When a hand shear cuts steel strap, up to 19 x 0.6 mm, the strap's end tips up beside the fixed jaw, and this plate must stop it with about 150 N on its lower edge, yet let the strap slide in and out freely. It lies flat on the jaw's outer face, clamped by an M8 nut at 10 kN on the pivot bolt, which is the datum; a fixed 6 mm dowel, 15 mm behind and 2 mm below, stands 4.2 mm out of that face. The strap rests on a straight edge 10.5 mm from the bolt's axis, from 11 to 30 mm ahead, which climbs forwards at 21 degrees to the line from which the dowel's position is measured. Sheds are damp, and 20,000 plates are needed a year.

Strap slides along the lower edge at every cut, so the plate is C45 strip, hardened against wear and painted against rust. It is 3 mm thick and blanked in a die, which 20,000 a year pays for.

The lower edge runs parallel to the edge that the strap rests on, and 2.5 mm above its line, so 0.6 mm strap enters easily, but tips a little before it meets the plate. The nose reaches 30 mm ahead and covers nearly all of the strap's width. The outer side of the lower edge has a 45 degree bevel.

The bolt's hole is 8.2 mm. The dowel's is 6.2 mm and countersunk on the outside; together they keep the plate from turning. The dowel's hole and a second, open one near the nose leave webs of only 2 to 3 mm to the edge, too little to punch cleanly, so both are drilled after blanking.

The model, in FreeCAD:

```python
"""Hold-down plate."""

import FreeCAD as App
import Part
from FreeCAD import Vector
from math import cos, radians, sin, tan

EDGE_ANGLE = 21
EDGE_DROP = 10.5
PLATE_T, SLOT_H, PLATE_BEVEL, PLATE_ROLL = 3, 2.5, 1.5, 0.4
PLATE_PIN_HOLE, PLATE_SINK, EYE_AT, EYE_D = 6.2, 8, (-17.3, 4), 6.4
BOLT_HOLE = 8.2
PIN_AT = (15, -2)


def turned(x, y, angle, at=(0, 0)):
    a = radians(angle)
    return at[0] + x * cos(a) - y * sin(a), at[1] + x * sin(a) + y * cos(a)


def jaw(ahead, below):
    """A point ahead of the pivot bolt along the edge that the strap rests on, and below the bolt square to it."""
    return turned(-ahead, -below, -EDGE_ANGLE)


PLATE_DROP = EDGE_DROP - SLOT_H
PLATE_OUTLINE = [
    (jaw(31, PLATE_DROP), 1.5), (jaw(7.5, PLATE_DROP), 4), ((-3.6, -10.5), 8), ((21, -7.6), 5), ((21, 1.4), 7),
    ((9, 7.9), 35), ((-9, 11.2), 55), ((-28.3, 7.2), 5)]
PLATE_EDGE = [jaw(35, PLATE_DROP), jaw(14, PLATE_DROP), jaw(9, PLATE_DROP + 2)]


def outline(corners):
    points = [Vector(*point, 0) for point, _ in corners]
    arcs = []
    for i, (_, r) in enumerate(corners):
        point = points[i]
        back = (points[i - 1] - point).normalize()
        on = (points(i + 1) if False else points[(i + 1) % len(points)]) - point
        on.normalize()
        half = back.getAngle(on) / 2
        reach = r / tan(half)
        middle = (back + on).normalize() * (r / sin(half) - r)
        arcs.append((point + back * reach, point + middle, point + on * reach))
    edges = []
    for i, (start, middle, end) in enumerate(arcs):
        edges.append(Part.LineSegment(arcs[i - 1][2], start).toShape())
        edges.append(Part.Arc(start, middle, end).toShape())
    return Part.Face(Part.Wire(edges))


def bevel(edge, z):
    """What the wheel takes off an edge at 45 degrees: the metal lies to its left, and rises from z."""
    path = [Vector(*point, z) for point in edge]
    way = path[1] - path[0]
    left = Vector(-way.y, way.x, 0).normalize()
    section = [path[0] + left * x + Vector(0, 0, y) for x, y in [(-5, -1), (-1, -1), (10, 10), (-5, 10)]]
    # solid, not Frenet, right corners
    return Part.makePolygon(path).makePipeShell([Part.makePolygon(section + section[:1])], True, False, 1)


def hole(at, d):
    return Part.makeCylinder(d / 2, PLATE_T, Vector(*at, 0))


plate = outline(PLATE_OUTLINE).extrude(Vector(0, 0, PLATE_T))
plate = plate.makeFillet(PLATE_ROLL, [e for e in plate.Edges if e.BoundBox.ZMin > PLATE_T / 2])
plate = plate.cut(bevel(PLATE_EDGE, PLATE_T - PLATE_BEVEL))

sink = Part.makeCone(0, PLATE_SINK / 2, PLATE_SINK / 2, Vector(*PIN_AT, PLATE_T - PLATE_SINK / 2))

result = (
    plate.cut(hole((0, 0), BOLT_HOLE))
    .cut(hole(EYE_AT, EYE_D))
    .cut(hole(PIN_AT, PLATE_PIN_HOLE).fuse(sink))
)
Part.show(result)
```
